- What it does: the working surface of a smooth dough roller; two rollers face each other in each machine.
- Room: 148 mm between the thrust faces at its ends, for a sheet at least 130 mm wide. The gears that couple the rollers need axes 25.2 mm apart at the thinnest setting, with a 0.2 mm gap.
- At each end a metal plug carries the journal or bearing. Plugs are 21.022 to 21.031 mm in diameter, seat 15 mm deep and are held by the press alone.
- Torque through a plug: 3 N m.
- Dough pushes the rollers apart with 400 N, spread along the length. The sheet must be even to 0.1 mm.
- Food contact; brushed, never washed. Keep it light.
- 200,000 a year.

Axes 25.2 mm apart and a 0.2 mm gap give a 25 mm diameter. The length is 147.4 mm, which leaves 0.3 mm of play at each end.

Stiffness is easily had: with a 19.4 mm bore, 400 N bends the tube by about 0.007 mm. A solid bar would add 0.27 kg, so this is S235 tube.

The press fit decides the ends. Each is bored to 21 mm, grade H6, 15 mm deep, with a step that stops the plug. The fit is then 0.009 to 0.031 mm tight. At its loosest it carries over 10 N m by friction. At its tightest the 2 mm wall reaches the yield of S235 at its bore, so a tighter fit is no way out of a poor bore.

After boring, the outside is ground centreless and chromed, which gives dough a smooth face. The end edges have 0.3 mm chamfers to lead the plugs in.

The part in FreeCAD (millimetres):

```python
"""Roller tube."""

import FreeCAD as App
import Part
from FreeCAD import Vector

SPAN = 150
HALF = SPAN / 2
ROLLER_D = 25
ROLLER_BORE = 19.4
END_PLAY, FLANGE_T = 0.3, 1
ROLLER_END = HALF - FLANGE_T - END_PLAY
PLUG_D = 21
PLUG_L = 15

bottom = Vector(0, 0, -ROLLER_END)
tube = Part.makeCylinder(ROLLER_D / 2, 2 * ROLLER_END, bottom)
bore = Part.makeCylinder(ROLLER_BORE / 2, 2 * ROLLER_END, bottom)
top_plug = Part.makeCylinder(PLUG_D / 2, PLUG_L, Vector(0, 0, ROLLER_END - PLUG_L))
bottom_plug = Part.makeCylinder(PLUG_D / 2, PLUG_L, bottom)
tube = tube.cut(bore).cut(top_plug).cut(bottom_plug)

end_edges = [e for e in tube.Edges if abs(abs(e.CenterOfMass.z) - ROLLER_END) < 1e-4]
tube = tube.makeChamfer(0.3, end_edges)

result = tube
Part.show(result)
```
